A painting robot's wrist has a right-angle elbow between two reducers. Design its housing; 300 a year.

All distances are from the point where the two axes cross. On the first axis, a reducer's output, 70 mm across, ends at 54 mm; it has sixteen M3 threads on a 62 mm circle, and its screws can only go in from the housing's side. The screw heads on its fixed case reach to 67 mm. On the second, square to it, the next reducer's flange, 82 mm across, sits at 58 mm, with a 60 mm spigot 8 mm long and twelve M3 screws on a 74 mm circle. Both reducers carry their own O-rings.

Two pairs of meshing gears lie inside, a small pair within a large one that is 52.3 mm over the tips. Those on the first axis are already mounted when the housing goes on. Fitters must reach the gears.

It turns with up to 73 N·m about the first axis and 44 about the second. Grease inside, solvent and washing outside.

Two cylinders, 96 mm across, meet in a mitre and cover both reducer faces. The outer corner is cut off at 45° through the crossing. That leaves an oval opening, closed by a cover on four M3 screws, through which the gears and the sixteen inner screws are reached in a straight line. The screws go in before the second reducer, whose gear then hides four of them. The gears' teeth stand 1.6 mm out of the opening, so the cover is hollowed 2 mm inside and sits on a gasket, 0.8 mm thick when squeezed: that leaves 1.2 mm.

The first leg has a 70 mm recess, 9 mm deep, that centres it on the output. It ends at 63 mm, 4 mm short of the fixed screw heads. The web behind is 8 mm thick, with a 55 mm hole that passes over the mounted gears. At 73 N·m the screws share 73 / 0.031 = 2,350 N, or 147 N each, which friction carries.

The second leg has a 60 mm bore for the spigot and twelve threads in its face.

It is sand cast in A356 with a wall of about 10 mm and a 6 mm blend in the crook, then milled and painted. A threaded grease port in each leg lets grease in at one and air out at the other. Drilled marks show each joint's zero.

The model, in CadQuery:

```python
"""Wrist housing 2."""

import math
import cadquery as cq

FOREARM_SIDE = 150
LEAD_IN = 0.5
PITCH, TAP_DRILL, CLEAR = 0.5, 2.5, 3.4  # for M3
PORT_PLUG = 8
MARK = (3, 1)  # a drilled zero mark and its depth
CORNER_BLEND = 6  # in the crook of the housing
COVER_RIM = 5.5  # to a cover's four sunk screws, which are painted over

# A wrist housing: one leg along x toward the forearm, one along y toward the flange, cut at 45 degrees through their crossing.
R, ROOM = 48, 38
INLET_END, INLET_WALL, INLET_BORE = 63, 17, 55
OUTLET_END, OUTLET_WALL, OUTLET_BORE = 58, 13, 60

# The reducer on whose output the housing sits
R4_OUTPUT, R4_FACE = 70, 96


def circle_of(count, d, start=0):
    angles = [math.radians(start + 360 * k / count) for k in range(count)]
    return [(d / 2 * math.cos(a), d / 2 * math.sin(a)) for a in angles]


R4_OUTPUT_HOLES = circle_of(16, 62, 11.25)  # SHG-20 size
R5_FLANGE_HOLES = circle_of(12, 74, 15)  # SHG-17 size


def facing(way, x_dir=(1, 0, 0)):
    """The plane from which a piece is machined or mounted: its z points toward the tool."""
    return cq.Plane((0, 0, 0), x_dir, way)


TOP, BOTTOM = facing((0, 0, 1)), facing((0, 0, -1))
INLET, OUTLET = facing((1, 0, 0), (0, 1, 0)), facing((0, 1, 0))
OVAL = facing((-1, -1, 0), (1, -1, 0))


def boss(plane, at, d, z0, z1):
    """Round bosses or bores, from z0 to z1 of the plane."""
    return cq.Workplane(plane).workplane(offset=z0).pushPoints(at).circle(d / 2).extrude(z1 - z0)


def spin(profile, plane, at=((0, 0),)):
    """Revolves a half section (r, z) about the plane's z, at each of the places."""
    tool = cq.Workplane("XZ").polyline(profile).close().revolve(360, (0, 0), (0, 1)).val()
    return cq.Workplane(plane).pushPoints(at).eachpoint(lambda loc: tool.moved(loc), True)


def drill_point(d):
    return d / 2 / math.tan(math.radians(59))


def seat(plane, d, top, floor):
    """A milled round seat with a lead-in."""
    r = d / 2
    return spin([(0, floor), (r, floor), (r, top - LEAD_IN), (r + LEAD_IN, top), (0, top)], plane)


def tapped(plane, at, top, depth):
    """Blind M3 holes: depth is the thread's length."""
    r, core, end = 1.5, TAP_DRILL / 2, top - depth
    floor = end - 1.6 * PITCH
    return spin([(0, floor - drill_point(TAP_DRILL)), (core, floor), (core, end), (r, end), (r, top), (0, top)], plane, at)


def zero_mark(plane, at):
    """One of two marks that stand in line across a joint when it is at zero."""
    d, depth = MARK
    end = R - depth
    return spin([(0, end - drill_point(d)), (d / 2, end), (d / 2, R), (0, R)], plane, [at])


def legs(r, inlet, outlet, beyond):
    """Two cylinders that meet in a mitre, cut off beyond their crossing."""
    c, far = beyond / math.sqrt(2), 200
    inlet_side = (
        cq.Workplane("XY")
        .polyline([(-c, -c), (far, -far - 2 * c), (far, far)])
        .close()
        .extrude(2 * r, both=True)
    )
    outlet_side = (
        cq.Workplane("XY")
        .polyline([(-c, -c), (far, far), (-far - 2 * c, far)])
        .close()
        .extrude(2 * r, both=True)
    )
    return (
        boss(INLET, [(0, 0)], 2 * r, -2 * r, inlet)
        .intersect(inlet_side)
        .union(boss(OUTLET, [(0, 0)], 2 * r, -2 * r, outlet).intersect(outlet_side))
    )


def in_crook(edge):
    center = edge.Center()
    return edge.geomType() != "LINE" and abs(center.x - center.y) < 0.01 and center.x > 5


a, b = R * math.sqrt(2) - COVER_RIM, R - COVER_RIM + 0.5
oval_screws = [(a, 0), (0, b), (-a, 0), (0, -b)]

outside = legs(R, INLET_END, OUTLET_END, 2)
crook = (  # the blend dies away where the legs' tops meet
    outside.intersect(cq.Workplane("XY").box(6 * R, 6 * R, 2 * R - 4))
    .edges()
    .filter(in_crook)
    .fillet(CORNER_BLEND)
)

room = legs(ROOM, INLET_END - INLET_WALL - 1, OUTLET_END - OUTLET_WALL - 1, 4)
room = room.cut(boss(OVAL, oval_screws[::2], 9, -11, 5))

part = outside.union(crook).cut(room)
part = part.cut(cq.Workplane(OVAL).rect(6 * R, 6 * R).extrude(2 * R))

# The recess and screw holes by which the housing sits on the reducer's output
floor, inside = FOREARM_SIDE - R4_FACE, INLET_END - INLET_WALL
part = (
    part.cut(boss(INLET, [(0, 0)], INLET_BORE, inside - 3, INLET_END))
    .cut(seat(INLET, R4_OUTPUT, INLET_END, floor))
    .cut(boss(INLET, R4_OUTPUT_HOLES, CLEAR, inside - 1.5, floor))
    .cut(boss(INLET, R4_OUTPUT_HOLES, 8, inside - 2, inside))
)

part = (
    part.cut(seat(OUTLET, OUTLET_BORE, OUTLET_END, OUTLET_END - OUTLET_WALL - 3))
    .cut(tapped(OUTLET, R5_FLANGE_HOLES, OUTLET_END, 6))
    .cut(tapped(OVAL, oval_screws, 0, 6.5))
)

# the grease ports and the zero marks
part = (
    part.cut(boss(BOTTOM, [(24, 0), (0, -24)], PORT_PLUG, ROOM - 1, R))
    .cut(zero_mark(BOTTOM, (0, 4 - OUTLET_END)))
    .cut(zero_mark(TOP, (INLET_END - 4, 0)))
)

result = part
```
